Body of the right wheel's gearbox on a robotic mower; a lid that follows your outline closes it at z = 44. Datum: axle line at the case's inner face; x rearward, y down, z outward, in mm.

- Axle (0, 0): bearing 28 × 8 at z 4 to 12, sliding, on a wave washer seated at z = 2.5. Output gear 71 across.
- Idler (−40.9, 13.3): pressed pin of 5.97; gear from z = 27.5, up to 49 across.
- Motor (−71.3, 23.2): 36 across, entering from inside, face at z = 29, pilot 22, four M3 screws on a 28 circle. Round it, a sponge collar seals the case's inner face to the hull.
- Hull, resting on top at y = −42: 4.2 thread-forming screws come down at (x, z) = (−58, 7), (−58, 31), (16, 7).

Room: y up to 60, nothing inside z = −1. A guard's top edge runs from (−90, 51) to (−138, 25).

The bearing takes 380 N in shocks. Hosed; greased inside. 50,000 a year.

Gear centres must hold under shock and warmth, so the case is glass-filled nylon, injection moulded with the seats of inner bearing, idler pin and motor in one piece.

It is a cup of 140 × 96 mm with 2.5 mm walls. The lower front corner has a radius of 27 mm round the motor, which clears the guard by 3.6 mm; a square corner would hit it.

The bearing's seat is 28.1 mm, so the ring can slide on its washer. The shock presses on it with 380 / (28 × 8) = 1.7 MPa. The idler's pin is pressed 14 mm deep into a 5.91 mm hole. The motor sits in a pocket open to the inside, against a 2.5 mm wall.

Six screw posts stand 1 mm above the rim and so limit how far the lid can squeeze its seal. The hull's screws get holes 12 mm deep in blocks under the top wall, and the longer block is cored between its screws. The mounting holes need a slide, and a blind slot in the underside needs a second. A shallow notch marks the lower edge of the inner face.

The model, in FreeCAD:

```python
"""Right drive case."""

import math
import FreeCAD as App
import Part
from FreeCAD import Vector


def square(x0, x1, y0, y1, r):
    return [(x0, y0, r), (x1, y0, r), (x1, y1, r), (x0, y1, r)]


def polar(r, angle, centre=(0, 0)):
    return centre[0] + r * math.cos(math.radians(angle)), centre[1] + r * math.sin(math.radians(angle))


def lean(height, draft):
    return abs(height) * math.tan(math.radians(draft))


THIN = 2.5
DRAFT, RIB_DRAFT = 1, 0.6
BIG, MID, SMALL = 4.2, 3.5, 2.9
BOSS = {BIG: 8.4, MID: 7, SMALL: 6}
PILOT = {BIG: 3.3, MID: 2.8, SMALL: 2.3}
CASE_DEPTH = 44
CASE = [(-98, -54, 27), (42, -54, 24), (42, 42, 10), (-98, 42, 10)]
MODULE = 1
PINION = 17
IDLER = 47
OUTPUT = 69
TRAIN_ANGLE = 198
IDLER_AT = polar(MODULE * (PINION + OUTPUT) / 2, TRAIN_ANGLE)
MOTOR_AT = polar(MODULE * (PINION + IDLER) / 2, TRAIN_ANGLE, IDLER_AT)
MOTOR_D = 36
MOTOR_FACE = 29
MOTOR_PCD = 28
IDLER_FOOT = 27.5
IDLER_PIN = 13
INNER_BEARING = 4
CASE_SCREWS = [(-88, 32), (-45, 32), (32, 32), (28, -40), (-45, -45), (-88, 5)]
CASE_MOUNTS, MOUNT_DEPTH, CASE_RIM = [(-58, 7), (-58, 31), (16, 7)], 12, CASE_DEPTH - 1
CASE_HOLES = CASE_MOUNTS + [(CASE_MOUNTS[0][0], out) for out in (13, 19, 25)]
MOTOR_SCREWS = [polar(MOTOR_PCD / 2, TRAIN_ANGLE + 45 + 90 * k, MOTOR_AT) for k in range(4)]
SLIDING_SEAT = 28.1
IDLER_PIN_D = 5.97


def outline(corners, inset=0, z=0):
    """The outline through corners (x, y, radius), moved inward by inset."""
    if sum(a[0] * b[1] - b[0] * a[1] for a, b in zip(corners, corners[1:] + corners[:1])) < 0:
        corners = corners[::-1]
    spots, arcs = [Vector(x, y, z) for x, y, _ in corners], []
    for k, spot in enumerate(spots):
        come, go = (spot - spots[k - 1]).normalize(), (spots[(k + 1) % len(spots)] - spot).normalize()
        turn = math.atan2(come.cross(go).z, come.dot(go))
        inward = Vector(-come.y - go.y, come.x + go.x, 0).normalize()
        spot = spot + inward * (inset / math.cos(turn / 2))
        r = max(corners[k][2] - math.copysign(1, turn) * inset, 0.4) if corners[k][2] else 0
        run = r * abs(math.tan(turn / 2))
        arcs.append((spot - come * run, spot + inward * math.copysign(r / math.cos(turn / 2) - r, turn), spot + go * run, r))
    edges = []
    for (start, middle, end, r), following in zip(arcs, arcs[1:] + arcs[:1]):
        if r:
            edges.append(Part.Arc(start, middle, end).toShape())
        edges.append(Part.LineSegment(end, following[0]).toShape())
    return Part.Wire(edges)


def taper(corners, z0, z1, inset=0, draft=DRAFT):
    """A block with that outline at z0, which narrows toward z1 by its draft."""
    return Part.makeLoft([outline(corners, inset, z0), outline(corners, inset + lean(z1 - z0, draft), z1)], True, True)


def rounded(block, r, z):
    """The block with the edges of its level face at z rounded."""
    return block.makeFillet(r, [e for e in block.Edges if abs(e.BoundBox.ZMin - z) + abs(e.BoundBox.ZMax - z) < 0.01])


def tray(corners, rim, floor, edge, inset=0, draft=DRAFT):
    """The body of a cup, open at rim and rounded at its floor; with an inset, the room inside it."""
    floor += math.copysign(inset, rim - floor)
    return rounded(taper(corners, rim, floor, inset, draft), max(edge - inset, 0.8), floor)


def cone(at, d, z0, z1, draft=RIB_DRAFT):
    """Round, d across at z0 and narrowing toward z1."""
    base, way, height = Vector(*at, z0), Vector(0, 0, z1 - z0), abs(z1 - z0)
    if draft:
        return Part.makeCone(d / 2, d / 2 - lean(height, draft), height, base, way)
    return Part.makeCylinder(d / 2, height, base, way)


def pin(at, d, z0, z1):
    return cone(at, d, z0, z1, 0)


def boss(at, d, tip, root, draft=RIB_DRAFT):
    return cone(at, d, tip, root, -draft)


def cross_pin(start, way, d, length):
    return Part.makeCylinder(d / 2, length, Vector(*start), Vector(*way))


def rib(a, b, tip, root, t=1.8):
    """A straight rib from a to b, t thick at its tip."""
    a, b = Vector(*a, 0), Vector(*b, 0)
    along = (b - a).normalize()
    side = Vector(-along.y, along.x, 0) * (t / 2)
    return taper([(p.x, p.y, 0) for p in (a - side, b - side, b + side, a + side)], tip, root, draft=-RIB_DRAFT)


def pilot(at, d, mouth, end):
    """The cored hole for a thread-forming screw of that diameter."""
    return cone(at, PILOT[d] + 0.1, mouth, end, 0.55)


def post_holes(at, d, tip, back, depth=13):
    """A tall post's pilot hole from its tip, and its core from the back."""
    way = math.copysign(1, back - tip)
    return [pilot(at, d, tip, tip + way * depth), boss(at, PILOT[d] + 0.6, tip + way * (depth + 2), back)]


def case_slot(reach=2):
    """The blind slot in the left case's underside, from its floor to that far outside."""
    slot = taper(square(7, 17, CASE_RIM - 6, CASE_RIM - 3, 0.8), -1.1, reach, draft=-DRAFT)
    slot.Placement = App.Placement(Vector(0, CASE[0][1], 0), App.Rotation(Vector(1, 0, 0), 90))
    return slot


def make_left_drive_case():
    top, pocket = CASE[2][1], MOTOR_D + 0.6
    case = tray(CASE, CASE_RIM, 0, 3, draft=RIB_DRAFT)
    case = case.cut(tray(CASE, CASE_RIM, 0, 3, THIN, RIB_DRAFT))
    # Motor pocket, bearing seat, idler pin's boss, and screw posts that stand 1 above the rim to limit the seal's squeeze
    solids = [boss(MOTOR_AT, pocket + 5, MOTOR_FACE + THIN, 1), boss((0, 0), 33, INNER_BEARING + 8, 1), boss(IDLER_AT, 10.6, IDLER_FOOT - 0.3, 1)]
    solids += [boss(at, BOSS[MID], CASE_DEPTH, 1) for at in CASE_SCREWS]
    solids += [taper(square(x - 4, x + 4, top - 14, top - 1.5, 1), out + 4, 1, draft=-RIB_DRAFT) for x, out in CASE_MOUNTS[1:]]
    solids += [rib(polar(15, a), polar(39.5, a), 10, 1) for a in (0, 90)]
    solids += [rib((0, -15), (0, -52), 10, 1), rib(polar(15, TRAIN_ANGLE), polar(55, TRAIN_ANGLE), 10, 1)]
    case = case.fuse(solids).removeSplitter()
    holes = [boss(MOTOR_AT, pocket, MOTOR_FACE, -1), pin(MOTOR_AT, 22.2, MOTOR_FACE - 1, MOTOR_FACE + 4)]
    holes += [pin(at, 3.3, MOTOR_FACE - 1, MOTOR_FACE + 4) for at in MOTOR_SCREWS]
    holes += [pin((0, 0), SLIDING_SEAT, THIN, 14), cone((0, 0), 29.2, INNER_BEARING + 8, INNER_BEARING + 7, 30)]
    holes += [pin(IDLER_AT, IDLER_PIN_D - 0.06, IDLER_PIN, IDLER_FOOT), cone(IDLER_AT, 4.6, IDLER_PIN, THIN), case_slot()]
    holes += [h for at in CASE_SCREWS for h in post_holes(at, MID, CASE_DEPTH, -1, 12)]
    holes += [cross_pin((x, top + 1, out), (0, -1, 0), PILOT[BIG], MOUNT_DEPTH + 1) for x, out in CASE_HOLES]
    return case.cut(holes).removeSplitter()


case = make_left_drive_case().mirror(Vector(0, 0, 0), Vector(0, 1, 0))
# Notch in the lower edge of the inner face
foot = -CASE[0][1]
case = case.fuse(taper(square(-19.5, 12.5, foot - 13, foot - 1.5, 1), 6.5, 1, draft=-RIB_DRAFT)).removeSplitter()
case = case.cut(taper(square(-17, 10, foot - 10.5, foot + 2, 1), -1, 4)).removeSplitter()

result = case
Part.show(result)
```
